Under each terminal post of a potted rectifier, a conductor carries 30 A RMS down to a copper pad and lets the post move. With the post's axis and the pad's top face as datum, the post ends in a 5.6 mm shoulder at 4.6 mm height, with a 3 mm spigot 1.1 mm long below it. Temperature shifts the post sideways by about 0.02 mm relative to the pad, and the solder joints must not carry that strain alone. The pad ends 3 mm from the axis on the two sides that face the earthed wall, and the part must not pass it there. On the other two sides, chips and their conductors begin 6 mm away. Soft gel surrounds everything. Yearly quantity: 120,000.

A U of copper strip gives a path that bends: one leg is soldered to the pad, the other to the post, and the curve between them flexes.

The strip is 8 x 0.9 mm, so 30 A runs at 30 / 7.2 = 4.2 A/mm². The U is 4.6 mm high to meet the shoulder, with inside radii of 0.9 mm, one thickness, for bending.

The width is not centred on the post. It reaches 3 mm towards the wall and 5 mm away from it, which gains section without losing insulation distance. The back of the U lies 5.4 mm from the axis, clear of the chips. The free corners have 3 mm radii; the one nearest the cup's corner is concentric with the post.

A 3.2 mm hole in the upper leg alone takes the spigot, with 0.1 mm all round for solder. The part is pierced, stamped, bent and tumbled.

The part in CadQuery (millimetres):

```python
"""Terminal link. The expansion bend under a post; it lies to one side of the post, away from the wall."""

import cadquery as cq

LINK_W, LINK_T, LINK_H = 8, 0.9, 4.6
LINK_BACK, LINK_EDGE, LINK_HOLE = 5.4, 3, 3.2  # about the post's axis

# the inside of the U, with inside radii of one thickness
gap = (
    cq.Workplane("XY", origin=(LINK_T - LINK_BACK, LINK_EDGE - LINK_W, LINK_T))
    .box(LINK_BACK + LINK_EDGE - LINK_T, LINK_W, LINK_H - 2 * LINK_T, centered=False)
    .edges("|Y and <X")
    .fillet(LINK_T)
)

link = (
    cq.Workplane("XY", origin=(-LINK_BACK, LINK_EDGE - LINK_W, 0))
    .box(LINK_BACK + LINK_EDGE, LINK_W, LINK_H, centered=False)
    .edges("|Y and <X")
    .fillet(2 * LINK_T)
    .edges("|Z and >X")
    .fillet(LINK_EDGE)
    .cut(gap)
    .faces(">Z")
    .workplane(origin=(0, 0, LINK_H))
    .hole(LINK_HOLE, LINK_T)
)

result = link
```
